A toy robot needs a face: two big round eyes joined over a nose, which should read as metal goggles. It goes on the flat front of the head, where two wall panels run from 11 to 29 mm either side of the middle and stand 13 mm above the deck. Each panel has a blind round seat 16.5 mm from the middle and 6.9 mm above the deck, 3 mm deep and 3.3 mm wide, with four ribs that leave 2.6 mm between them. The deck sticks out below, so nothing may reach under its top. Above the panels is a lid that slides forward to open. It comes to 0.1 mm behind the front of the panels' foot, and beyond 27 mm from the middle it comes past it, so the face may not reach further back or out there. Children handle it indoors and may pull at it with 50 N; we need 100,000 a year.

One ABS moulding spans both eyes, so its two pegs also stop it from turning. It is sprayed silver for the metal look, with the pegs and the back masked, so that paint doesn't change the pegs' fit or keep glue off the plastic.

The pegs are 2.8 mm across and 3 mm long, without draft. They are 0.2 mm larger than the gap between the ribs, which crush and grip along most of the length. Nothing hooks behind the wall, and a child can pull at the top of the eyes. The goggles then tip about the eyes' lower edge, 20.6 mm below the pull and 5.3 mm below the pegs, so 50 N becomes 50 × 20.6 / 5.3 = 194 N on the pegs. That is 97 N each if both eyes are pulled alike, but if only one is, the thin nose twists and nearly all of it falls on that eye's peg. Four ribs crushed 0.5 mm wide over 2.3 mm, at 40 MPa and a friction of 0.3, hold a peg with about 55 N, and with less as the plastic relaxes. The press fit alone is thus up to 194 - 55 = 139 N short at one peg: the pegs must also be glued in with a gap-filling ABS cement. Alone, a glued peg would bear 194 / 6.2 = 31 MPa and its cement 194 / 23 = 8.4 MPa, both near their limit, so the eyes' rims must be glued to the panels as well. Whether that holds 50 N at the top of one eye has to be tested.

The pegs are also as long as their seats are deep, counted from the front of the panels' foot, so they bottom when the goggles' back is level with that foot. With 0.7° of draft the panels lean back from there, by 0.1 mm at the pegs and 0.17 mm at their top. That gap must stay: the lid comes to 0.1 mm behind the foot, and would strike goggles that lay against the wall. So the pegs stay 3 mm long, and the cement fills the gap.

Each eye is 20.6 mm across and centred 5 mm above its peg, which leaves 1.6 mm to the deck. It reaches 26.8 mm from the middle, 0.2 mm short of the lid's corner when that slides forward. A raised bezel surrounds a lower lens with a domed pupil. The back is hollowed to leave about 1.2 mm behind the lens, so that most of the front doesn't sink. The nose carries four rivet heads. Its ridge is solid and 2.6 mm thick, a likely place for a sink mark. The front over each peg is at least as likely to sink, since the peg is a solid 2.8 mm across and the lens it stands on is only about 1.5 mm thick there. Look at both places on the first mouldings, and hold the packing pressure longer if they show.

The model, in CadQuery:

```python
"""Goggles. Their origin is between the eyes, on their back, 11.9 mm above the deck; y is up and z forward."""

from math import atan2, cos, radians, sin, tan
import cadquery as cq

DRAFT = 0.7
WALL = 1.3
RIB = 1.2
LEAD = 0.3  # lead-in chamfers
EYE_X = 16.5
EYE_R = 10.3
EYE_RIM = 1.6
BEZEL_R, BEZEL_H, LENS_R, LENS_H, PUPIL_R, PUPIL_H = 9.2, 3.7, 7, 2.9, 5.2, 4.5
NOSE_HALF, NOSE_BOTTOM, NOSE_TOP, NOSE_ARCH, RIDGE_HALF, RIDGE_H = 11, -9.4, 0.6, 2.1, 2.8, 2.6
RIVETS, RIVET_D = [(4.7, -4.3), (7.4, -7)], 2
FACE_PEG_D = 2.8
FACE_PEG_LENGTH = 3
FACE_PEG_DROP = 5


def lean(height, draft=DRAFT):
    """What the draft takes off a face of that height."""
    return abs(height) * tan(radians(draft))


def arc_radius(half_chord, rise):
    """The radius of an arc that rises that far above its chord."""
    return (half_chord**2 + rise**2) / (2 * rise)


def turned(corners, angle=360):
    """Revolves a section of (radius, z) corners about z."""
    return cq.Workplane("XZ").polyline(corners).close().revolve(angle, (0, 0, 0), (0, 1, 0))


def both(point):
    return [(-point[0], point[1]), point]


# The nose, with an arch on top that is half a drafted disc
goggles = (
    cq.Workplane("XY")
    .center(0, (NOSE_BOTTOM + NOSE_TOP) / 2)
    .rect(2 * NOSE_HALF, NOSE_TOP - NOSE_BOTTOM)
    .extrude(RIDGE_H, taper=DRAFT)
)
arch_r = arc_radius(1.5 * RIDGE_HALF, NOSE_ARCH - NOSE_TOP)
arch = turned([(0, 0), (arch_r, 0), (arch_r - lean(RIDGE_H), RIDGE_H), (0, RIDGE_H)], 180)
goggles = goggles.union(arch.translate((0, NOSE_ARCH - arch_r, 0)))

# Its ridge
ridge = (
    cq.Workplane("XZ")
    .polyline([
        (-NOSE_HALF, 0), (NOSE_HALF, 0), (NOSE_HALF, RIB), (RIDGE_HALF + 3, WALL), (RIDGE_HALF, RIDGE_H),
        (-RIDGE_HALF, RIDGE_H), (-RIDGE_HALF - 3, WALL), (-NOSE_HALF, RIB),
    ])
    .close()
    .extrude(EYE_R, both=True)
)
goggles = goggles.intersect(ridge)

# Rivets with rounded heads
rivet = (
    cq.Workplane("XZ")
    .moveTo(0, 0.5)
    .lineTo(RIVET_D / 2, 0.5)
    .lineTo(RIVET_D / 2, RIDGE_H - 0.2 - 0.5)
    .tangentArcPoint((RIVET_D / 2 - 0.5, RIDGE_H - 0.2), relative=False)
    .lineTo(0, RIDGE_H - 0.2)
    .close()
    .revolve(360, (0, 0, 0), (0, 1, 0))
)
for point in RIVETS:
    for x, y in both(point):
        goggles = goggles.union(rivet.translate((x, y, 0)))

# The eyes, hollow from the back, each with a peg
pupil_drop = PUPIL_H - (LENS_H + 0.3)
pupil_arc_r = arc_radius(PUPIL_R, pupil_drop)
half_angle = atan2(pupil_drop, PUPIL_R)
eye = (
    cq.Workplane("XZ")
    .moveTo(0, PUPIL_H)
    .threePointArc(
        (pupil_arc_r * sin(half_angle), PUPIL_H - pupil_arc_r * (1 - cos(half_angle))),
        (PUPIL_R, LENS_H + 0.3),
    )
    .lineTo(LENS_R, LENS_H)
    .lineTo(BEZEL_R - 0.4, BEZEL_H)
    .lineTo(BEZEL_R, BEZEL_H)
    .lineTo(EYE_R - 0.1, EYE_RIM)
    .lineTo(EYE_R, 0)
    .lineTo(0, 0)
    .close()
    .revolve(360, (0, 0, 0), (0, 1, 0))
)
hollow = turned([
    (0, 0), (EYE_R - WALL, 0), (EYE_R - WALL - 0.6, LENS_H - RIB), (PUPIL_R, LENS_H - RIB), (0, PUPIL_H - WALL),
])
# Pegs that are pressed in have no draft.
peg = turned([
    (0, LENS_H - 0.3), (FACE_PEG_D / 2, LENS_H - 0.3), (FACE_PEG_D / 2, LEAD - FACE_PEG_LENGTH),
    (FACE_PEG_D / 2 - LEAD, -FACE_PEG_LENGTH), (0, -FACE_PEG_LENGTH),
])
for x, y in both((EYE_X, 0)):
    goggles = (
        goggles.union(eye.translate((x, y, 0)))
        .cut(hollow.translate((x, y, 0)))
        .union(peg.translate((x, y - FACE_PEG_DROP, 0)))
    )

result = goggles
```
